An 8 W vision computer in the nose of a drone must be cooled in air of up to 30 °C. Its board is 46 × 40 mm. Take the origin over the middle of the processor, on the top of its 17 × 17 mm thermal pad. Spacers on the board end at this same level, with M2.5 screws on a rectangle of 39 × 33 mm. A fan 30 × 30 × 7 mm blows down on the part and is held by two M2 × 12 screws at (12, 12) and (-12, -12). Part, fan and screw heads together may rise 19 mm. We build 120 a year.

The fan and its screw heads take nearly 9 mm of the height, so the sink is 10 mm high: a 2.5 mm base the size of the board, and 7.5 mm fins. It is milled from aluminium 6061, which carries heat well and takes M2 threads, and is anodised black.

A 2 mm cutter makes ten slots and leaves eleven fins 1 mm thick. Slot walls and floors offer about 6,500 mm². At an assumed 50 W/m²K under the fan, 8 W raise the sink by about 25 K.

The finned block is only 31 mm wide, so the heads of the board screws sit on the base beside it with nearly 2 mm to spare. At the two fan screws the slots stop short and leave solid bosses, tapped 6 mm deep; the screws enter by 5 mm. The underside is milled flat for the thermal pad.

CAD program (FreeCAD, mm):

```python
"""Heat sink."""

import FreeCAD as App
import Part
from FreeCAD import Vector

CLEAR = {2: 2.2, 2.5: 2.7, 3: 3.4}  # clearance holes
TAP_DRILL = {2: 1.6, 3: 2.5}
COMPUTER = (46, 40)
COMPUTER_PITCH = (39, 33)
SINK_BASE = 2.5
SINK_H = 10
FAN_PITCH = 24
FAN_TAP_L = 6
FAN_DRILL_L = 7.5
SINK_SLOTS, SINK_SLOT_W, FIN_T, FAN_BOSS = 10, 2, 1, 5
FAN_HOLES = [(FAN_PITCH / 2, FAN_PITCH / 2), (-FAN_PITCH / 2, -FAN_PITCH / 2)]
SIDES = (1, -1)


def grid(pitch, x=0):
    """Four holes on a rectangle."""
    a, b = pitch if isinstance(pitch, tuple) else (pitch, pitch)
    return [(x + i * a / 2, j * b / 2) for i in SIDES for j in SIDES]


def block(length, width, height):
    """A box standing centred on the origin."""
    return Part.makeBox(length, width, height, Vector(-length / 2, -width / 2, 0))


def posts(points, d, z0, z1):
    return [Part.makeCylinder(d / 2, z1 - z0, Vector(x, y, z0)) for x, y in points]


def sink_slots():
    """x and both ends of the cutter's runs between the fins; they stop short of the fan's screws."""
    runs, end, short = [], COMPUTER[1] / 2 + SINK_SLOT_W, (FAN_BOSS + SINK_SLOT_W) / 2
    for n in range(SINK_SLOTS):
        x = (n - (SINK_SLOTS - 1) / 2) * (SINK_SLOT_W + FIN_T)
        bosses = [y for hole_x, y in FAN_HOLES if abs(hole_x - x) < short]
        runs += [(x, -end, bosses[0] - short), (x, end, bosses[0] + short)] if bosses else [(x, -end, end)]
    return runs


def slot(x, start, stop):
    """The cutter's run along y, with round ends."""
    r, z = SINK_SLOT_W / 2, SINK_BASE
    low, high = min(start, stop), max(start, stop)
    a, b = Vector(x + r, low, z), Vector(x + r, high, z)
    c, d = Vector(x - r, high, z), Vector(x - r, low, z)
    wire = Part.Wire([
        Part.LineSegment(a, b).toShape(),
        Part.Arc(b, Vector(x, high + r, z), c).toShape(),
        Part.LineSegment(c, d).toShape(),
        Part.Arc(d, Vector(x, low - r, z), a).toShape(),
    ])
    return Part.Face(wire).extrude(Vector(0, 0, SINK_H))


FINS_HALF = (SINK_SLOTS * (SINK_SLOT_W + FIN_T) + FIN_T) / 2

sink = block(*COMPUTER, SINK_BASE)
sink = sink.fuse(block(2 * FINS_HALF, COMPUTER[1], SINK_H)).removeSplitter()
sink = sink.cut([slot(x, start, stop) for x, start, stop in sink_slots()])
sink = sink.cut(posts(grid(COMPUTER_PITCH), CLEAR[2.5], 0, SINK_H))
sink = sink.cut(posts(FAN_HOLES, 2, SINK_H - FAN_TAP_L, SINK_H))  # M2
sink = sink.cut(posts(FAN_HOLES, TAP_DRILL[2], SINK_H - FAN_DRILL_L, SINK_H))

result = sink
Part.show(result)
```
